Closes the underside of a 4 kg robot vacuum and slides over door sills of 15 mm, at times with the robot's whole 40 N on it. Datum: floor under the robot's middle; y rearward, z up, mm.

- The chassis' underside is at z 20.5. Screw posts: (±92, 14), (±31, −109), (100, −108), (0, 57), ending at z 15.2.
- It holds up a battery of 134 × 38 × 38 and 0.4 kg, centred at y −78.5, underside at z 14.2. The user changes it.
- A cleaning unit reaches through at x −92 to 94, y −52 to 0. Its front lip is at z 7.4 and must not catch on sills. It lies on the cover at z 12, by lugs at x −75 and 65 that reach back to y 3.5.
- Also through it: caster ⌀44 at (0, −133), side brush neck ⌀12 at (−106, −97), sensors at (±39, −148) and (−37, −124).
- Wheels run outside x ±103.5. The front stays within radius 164.5.
- Below the chassis hang, at each side, a pivot cap (x 81 to 130, y −80 to −66, with its screws down to z 15.9) and a wheel motor, which drops to z 18.3 (x 95 to 131, y −58 to −30). The side brush's gear case, 31 wide from (−106, −97) to (−68, −127), reaches z 18.3 with its screws.
- Behind the cover turn two mop pads ⌀135 at (±68, 105).
- 300,000 a year.

Sills decide the shape. The belly lies at z 10, and toward the nose it rises as a cone to z 14.2. Two skids at the front edge carry the slope on up to the chassis. They stand 9° to either side, so at z 15 they lie 1.3 mm behind the middle of a plain round. If the cone ran on to a steep side at z 14.6, that side would meet the top 0.4 mm of a square 15 mm sill and stop the nose. So the edge between cone and side has a 41° bevel from z 14.2 to 15.4, all round the front. It leaves 1.7 mm of wall.

One change is asked of the designer of the caster's fork. 4 mm further back the sill's top, by then at z 13.4, meets the fork's side, which is steep from z 12.5 up. The slope below that side must run on to z 14, which leaves 1.5 mm of the fork's wall. Until it does, the fork can still stop such a sill.

Five thin skids lead down to z 6.2 just ahead of the cleaning unit. That is 1.2 mm below its lip, so a sill passes under the lip.

The part is an ABS moulding with a 2 mm floor and 1.8 mm sides, open upward. Four ribs reach z 14.2 and hold the battery up. Six screws hold the cover, so the battery comes out with a screwdriver alone. The side brush is unscrewed first, as its ⌀22 hub doesn't pass the cover's ⌀18 hole.

All six heads are sunk. The one at (100, −108) lies on the cone. Seated at z 12.6 like the others, it would stand up to 1.3 mm out, where a sill met at a slant can catch it. So its seat is at z 14.1, which sinks it by 0.2 mm, and the screw goes 1.5 mm deeper into its post. That leaves 1.1 mm of ABS over this head, against 2.6 at the others; the post's end backs it, so the screw only squeezes it. The cover's boss round this head starts inside the cone's wall. With a flat foot at z 12, like the others, it would stand up to 0.5 mm out beside the head, and a sill could catch there too.

The rim has several notches. The notch edges lean 4°, because the mould halves shut on each other there. The notches for the pivot caps have their floor at z 15. At z 13.6 it would leave only 0.3 mm of the cone in their outer front corners; at 15 it leaves 1.6 mm and clears the caps' screws by 0.9.

The part in FreeCAD (millimetres):

```python
"""Bottom cover."""

import FreeCAD as App
import Part
from FreeCAD import Vector
from math import acos, atan2, cos, degrees, hypot, radians, sin, tan

DRAFT = 0.5
SHUT_OFF = 4  # the lean of edges along which cavity and core shut on each other


def polar(radius, angle, centre=(0, 0)):
    return centre[0] + radius * cos(radians(angle)), centre[1] + radius * sin(radians(angle))


def bearing(a, b):
    return degrees(atan2(b[1] - a[1], b[0] - a[0]))


def rim(radius, angle):
    """A place on the robot's round, by its angle from the nose toward the robot's left."""
    return polar(radius, angle - 90)


def paired(*places):
    return [(side * x, *rest) for x, *rest in places for side in (1, -1)]


def mitre(before, after, by):
    """The shift of a corner whose two sides, with these normals, move out by so much."""
    half = ((after - before + 180) % 360 - 180) / 2
    return polar(by / cos(radians(half)), before + half)


def hull(*circles):
    """An outline: a belt laid anticlockwise round circles (place, radius); a negative radius is a hollow."""
    return tuple((*place, radius) for place, radius in circles)


def outline(*corners, r=0):
    """An outline through corners (x, y) or (x, y, radius), anticlockwise."""
    circles = []
    for before, corner, after in zip(corners[-1:] + corners[:-1], corners, corners[1:] + corners[:1]):
        a, b = bearing(before, corner) - 90, bearing(corner, after) - 90
        radius = (corner[2] if len(corner) > 2 else r) * (1 if (b - a) % 360 < 180 else -1)
        dx, dy = mitre(a, b, -radius)
        circles.append((corner[0] + dx, corner[1] + dy, radius))
    return tuple(circles)


def symmetric(*corners, r=0):
    """An outline from its half at +x, listed from -y to +y."""
    return outline(*corners, *((-x, *rest) for x, *rest in reversed(corners) if x), r=r)


def rect(x0, x1, y0, y1, r=0):
    (x0, x1), (y0, y1) = sorted((x0, x1)), sorted((y0, y1))
    return outline((x0, y0), (x1, y0), (x1, y1), (x0, y1), r=r)


def tile(place, width, height, r=0, turn=0):
    corners = [(width / 2 * i, height / 2 * j) for i, j in ((-1, -1), (1, -1), (1, 1), (-1, 1))]
    return outline(*(polar(hypot(*c), bearing((0, 0), c) + turn, place) for c in corners), r=r)


def disc(place, d):
    return hull((place, d / 2))


def discs(places, d):
    return [disc(place, d) for place in places]


def profile(shape, z, grow=0):
    """The wire of an outline at height z, grown or shrunk all round."""
    normals = [bearing(a, b) - degrees(acos((a[2] - b[2]) / hypot(b[0] - a[0], b[1] - a[1]))) for a, b in zip(shape, shape[1:] + shape[:1])]
    corners = []
    for (x, y, r), before, after in zip(shape, normals[-1:] + normals[:-1], normals):
        radius = max(r + grow, 0.2) if r > 0 else min(r + grow, -0.2) if r < 0 else 0
        dx, dy = mitre(before, after, r + grow - radius) if radius != r + grow else (0, 0)
        sweep = (after - before) % 360 if r > 0 else -((before - after) % 360)
        corners.append([Vector(*polar(radius, before + sweep * k, (x + dx, y + dy)), z) for k in ((0, 0.5, 1) if r else (0,))])
    edges = []
    for corner, following in zip(corners, corners[1:] + corners[:1]):
        if len(corner) == 3:
            edges.append(Part.Arc(*corner).toShape())
        edges.append(Part.makeLine(corner[-1], following[0]))
    return Part.Wire(edges)


def block(shape, start, end, grow=0, draft=DRAFT):
    """An outline extruded from start to end. It narrows by its draft."""
    shrink = abs(end - start) * tan(radians(draft))
    if len(shape) == 1:
        x, y, radius = shape[0]
        return Part.makeCone(radius + grow, radius + grow - shrink, abs(end - start), Vector(x, y, start), Vector(0, 0, end - start))
    return Part.makeLoft([profile(shape, start, grow), profile(shape, end, grow - shrink)], True, True)


def pocket(part, shapes, mouth, floor, **how):
    """Cuts one outline, or a list of them, from the part."""
    return part.cut([block(shape, mouth, floor, **how) for shape in (shapes if isinstance(shapes, list) else [shapes])])


def bore(part, places, d, mouth, floor):
    """Plain round holes, without draft."""
    return part.cut([Part.makeCylinder(d / 2, floor - mouth, Vector(x, y, mouth)) for x, y in places])


def turned(*corners):
    """A half section (radius, z) revolved about the z axis."""
    section = Part.Face(Part.makePolygon([Vector(0, r, z) for r, z in corners + corners[:1]]))
    return section.revolve(Vector(0, 0, 0), Vector(0, 0, 1), 360)


def web(angle, upper, lower):
    """A radial web between two levels (inner radius, outer radius, thickness, z); each of its faces has a draft of its own."""
    ends = [profile(tile(polar((r0 + r1) / 2, angle), r1 - r0, thick, turn=angle), z) for r0, r1, thick, z in (upper, lower)]
    return Part.makeLoft(ends, True, True)


LARGE, SMALL = 2.9, 2.2  # thread-forming screws
CLEAR = {LARGE: 3.2, SMALL: 2.5}
MODULE = 0.6
PINION = 12
WHEEL = 42
SHIFT = 0.3  # profile shift: out on the pinions, in on the wheels
CASE_WALL = 1.8
GEAR_ROOM = 0.8


def shift(teeth):
    return SHIFT if teeth == PINION else -SHIFT


def tip(teeth):
    return MODULE * (teeth / 2 + 1 + shift(teeth))


def centres(a, b):
    return MODULE * ((a + b) / 2 + shift(a) + shift(b))


def lobe(teeth):
    """Outer radius of a gear case round this gear."""
    return tip(teeth) + GEAR_ROOM + CASE_WALL


BAND_LOW = 20.5
FLOOR_LOW = BAND_LOW
FLOOR_R = 163.5
BELLY, BELLY_R, BELLY_HALF = 10, 159.3, 103  # the bottom cover
POCKET_TOP = 52.2
HOOD_END = -92
HOOD_FRONT = -45
BRUSH = (-106, -97)
B_SECOND = polar(centres(PINION, WHEEL), 40)  # in the gear case, which hangs upside down
B_FIRST = polar(centres(PINION, WHEEL), 40, B_SECOND)
B_MOTOR = polar(centres(PINION, WHEEL), 33, B_FIRST)
CASTER = (0, -133)
CASTER_CUP = 44
COVER_SCREWS, COVER_HEAD, COVER_SEAT = [*paired((92, 14), (31, -109)), (100, -108), (0, 57)], 12.6, 15.2
CLIFFS, CARPET = [(39, -148, 15), (-39, -148, -15), (158, -35, 90), (-158, -35, 90)], (-37, -124)
BATTERY, BATTERY_SIZE = (0, -78.5), (134, 38, 38)
BRUSH_CASE = hull(((0, 0), lobe(WHEEL)), (B_MOTOR, 13.8), (B_FIRST, lobe(WHEEL) + 0.1))
BRUSH_SEAT = tuple((BRUSH[0] + u, BRUSH[1] - v, r) for u, v, r in reversed(BRUSH_CASE))

plan = symmetric((170, -170), (170, -77.5), (BELLY_HALF, -77.5, 3), (BELLY_HALF, 27, 6), (42, 34, 50), (0, 70, 7))
cover = turned((0, BELLY), (144, BELLY), (BELLY_R - 1.8, 14.2), (BELLY_R - 0.4, 15.4), (BELLY_R, FLOOR_LOW), (0, FLOOR_LOW))  # its bevel lifts the nose onto a square sill of 15
cover = cover.fuse([
    web(a - 90, (BELLY_R - 3, FLOOR_R + 0.8, 2.2, FLOOR_LOW), (BELLY_R - 3, FLOOR_R + 0.7, 2.1, 19.2)).fuse(
        web(a - 90, (BELLY_R - 3, FLOOR_R + 0.7, 2.1, 19.2), (BELLY_R - 3, BELLY_R - 0.6, 1.9, 14.5)))
    for a in (-9, 9)]).removeSplitter()  # skids for sills
cover = cover.common(block(plan, FLOOR_LOW, BELLY, draft=3))
room = turned((0, BELLY + 2), (143.7, BELLY + 2), (BELLY_R - 2.2, 16.1), (BELLY_R - 1.8, FLOOR_LOW), (0, FLOOR_LOW))
cover = cover.cut(room.common(block(plan, FLOOR_LOW, BELLY, grow=-1.8, draft=3)))
cover = pocket(cover, [rect(side * 79, side * 132, -81.2, -62) for side in (1, -1)], FLOOR_LOW, 15, grow=0.3, draft=SHUT_OFF)  # for the pivot caps
cover = pocket(cover, [rect(side * 97, side * 110, -58, -29) for side in (1, -1)], FLOOR_LOW, 17.5, grow=0.2, draft=SHUT_OFF)  # for the wheel motors, when they drop
cover = pocket(cover, BRUSH_SEAT, FLOOR_LOW, 16.3, grow=0.85, draft=SHUT_OFF)
cover = pocket(cover, tile(rim(156, -41), 64, 14, turn=-41), FLOOR_LOW, 16.3, grow=0.25, draft=SHUT_OFF)  # the side brush's gear case reaches into the rim
bosses = [block(shape, BELLY + 2, COVER_SEAT).common(room.translated(Vector(0, 0, -1))) for shape in discs(COVER_SCREWS, 10)]  # on the cone the boss is rooted 1 deep in the wall, so its foot doesn't stand out below
cover = cover.fuse(bosses).removeSplitter()
cover = pocket(cover, discs(COVER_SCREWS[:4] + COVER_SCREWS[5:], 6.8), BELLY, COVER_HEAD)
cover = pocket(cover, disc(COVER_SCREWS[4], 6.8), BELLY, 14.1)  # this head lies on the cone, so its seat is higher
cover = bore(cover, COVER_SCREWS, CLEAR[LARGE], COVER_HEAD, COVER_SEAT)
cover = cover.fuse([block(tile((x, BATTERY[1]), 1.4, 34), BELLY + 2, POCKET_TOP - BATTERY_SIZE[2]) for x in (-50, -17, 17, 50)]).removeSplitter()
skid = [(-88, BELLY + 1), (-88, BELLY + 0.2), (HOOD_FRONT - 12, 6.2), (HOOD_FRONT - 8, 6.2), (HOOD_FRONT - 7.9, BELLY + 1)]
skids = []
for x in (-72, -36, 0, 36, 72):
    side = Part.Face(Part.makePolygon([Vector(x - 2, y, z) for y, z in skid + skid[:1]]))
    skids.append(side.extrude(Vector(4, 0, 0)).common(block(tile((x, -70), 2, 40), BELLY + 1, 5, draft=2)))
cover = cover.fuse(skids).removeSplitter()  # lead a sill under the cleaning unit's lip
cover = pocket(cover, rect(HOOD_END - 2, 95.5, HOOD_FRONT - 7.5, 1.4, 3), BELLY, BELLY + 2)
cover = pocket(cover, [disc(CASTER, CASTER_CUP + 3), disc(BRUSH, 18), disc(CARPET, 15)], BELLY, 18)
cover = pocket(cover, [tile(c[:2], 17, 7, 2, c[2]) for c in CLIFFS[:2]], BELLY, 16)

result = cover.removeSplitter()
Part.show(result)
```
